A delivery robot's drive wheel hangs on a lever that a coil spring presses down. This part stands upright on the chassis plate, guides the spring, holds its upper end and stops the lever's upward travel. Heights are from the plate's top.

- Plate: 5 mm thick, 5.5 mm hole, reached from below.
- Rubber pad round the part's foot: 24 across, bore 9.7, 6 high.
- Lever's end: 5 mm steel with a 14 mm hole, underside at 18, tilting up to 5 degrees. It must stop when its top face reaches 37.5.
- Spring: inside diameter 18.4, standing on the lever, upper end at 68. That height must adjust by 5 mm either way and hold under vibration.
- A deck lies at 108.
- Upward pull: 145 N steady, three times that as a shock.
- Indoors, mopped floors. 240 a year.

All the work is along one axis, so this is turned from bar, in free-cutting steel, zinc plated.

The foot is 10 mm, which grips the pad's 9.7 bore and leaves 2 mm all round in the lever's hole for its tilt. At 37.5 it steps up to 17 mm. That step is wider than the 14 mm hole and so ends the travel. The same 17 mm guides the spring with 0.7 mm to spare on each side.

From 54 up to the top at 90 it carries an M12 thread. A washer and two nuts locked against each other hold the spring's end, and one turn moves it 1.75 mm. A 3 mm relief at the thread's root gives the tool its run-out.

An M5 thread, 13 deep, takes a screw from under the plate. The tilted lever meets the step at its rim, 8.5 mm off the axis, so the shock of 435 N also tips the part about the far edge of its foot, 4.5 mm from the axis. Without counting on its preload, the screw then takes 435 × 13 / 4.5 = 1257 N, which over 14.2 mm² is 89 MPa; an 8.8 screw yields at 640. The foot is bent by 435 × 8.5 = 3700 Nmm, which is 40 MPa round the tapped hole.

The part in CadQuery (millimetres):

```python
"""Spring guide. Its step ends the wheel's upward travel; two nuts on its top set the spring.

The part stands on the plate's top, at z = 0. BASE_Z, ROD_STEP, ROD_NECK and ROD_TOP are heights from the floor, 27 more than from the plate's top.
"""

import math
import cadquery as cq

LEAD_IN = 0.5
HEM_Z = 28
RIVET_HEAD = 1
BASE_Z = HEM_Z - RIVET_HEAD  # the bottom plate's top
ROD_D = (10, 17)
ROD_STEP = 64.5
ROD_THREAD = 13
ROD_NECK, ROD_TOP, ROD_RELIEF = 81, 117, (9.5, 3)  # heights of the thread for the adjusting nuts, and its relief
ADJUSTER = 12


def tan(angle):
    return math.tan(math.radians(angle))


def turned(points):
    """Radius and height points revolved about z."""
    return cq.Workplane("XZ").polyline(points).close().revolve(360, (0, 0, 0), (0, 1, 0))


def ring(outside, inside, z0, z1):
    return cq.Workplane("XY", origin=(0, 0, z0)).circle(outside / 2).circle(inside / 2).extrude(z1 - z0)


PITCH = {3: 0.5, 4: 0.7, 5: 0.8, 6: 1, 12: 1.75}


def tapped(size, deep):
    """A blind thread, to be sunk into the end at z = 0."""
    core, floor = (size - PITCH[size]) / 2, deep + 3 * PITCH[size]
    return turned([(0, 0), (size / 2, 0), (size / 2, deep), (core, deep), (core, floor), (0, floor + core / tan(70))])


ROD_L, ROD_SHOULDER = ROD_TOP - BASE_Z, ROD_NECK - BASE_Z
ROD_FOOT = [(ROD_D[0] / 2 - LEAD_IN, 0), (ROD_D[0] / 2, LEAD_IN), (ROD_D[0] / 2, ROD_STEP - BASE_Z), (ROD_D[1] / 2, ROD_STEP - BASE_Z)]
ROD_HEAD = [(ADJUSTER / 2 - 1, ROD_L), (ADJUSTER / 2, ROD_L - 1), (ADJUSTER / 2, ROD_SHOULDER), (ROD_D[1] / 2, ROD_SHOULDER)]

guide = (
    turned([(0, 0), *ROD_FOOT, *ROD_HEAD[::-1], (0, ROD_L)])
    .cut(ring(ROD_D[1], ROD_RELIEF[0], ROD_SHOULDER, ROD_SHOULDER + ROD_RELIEF[1]))
    .cut(tapped(5, ROD_THREAD))
)

result = guide
```
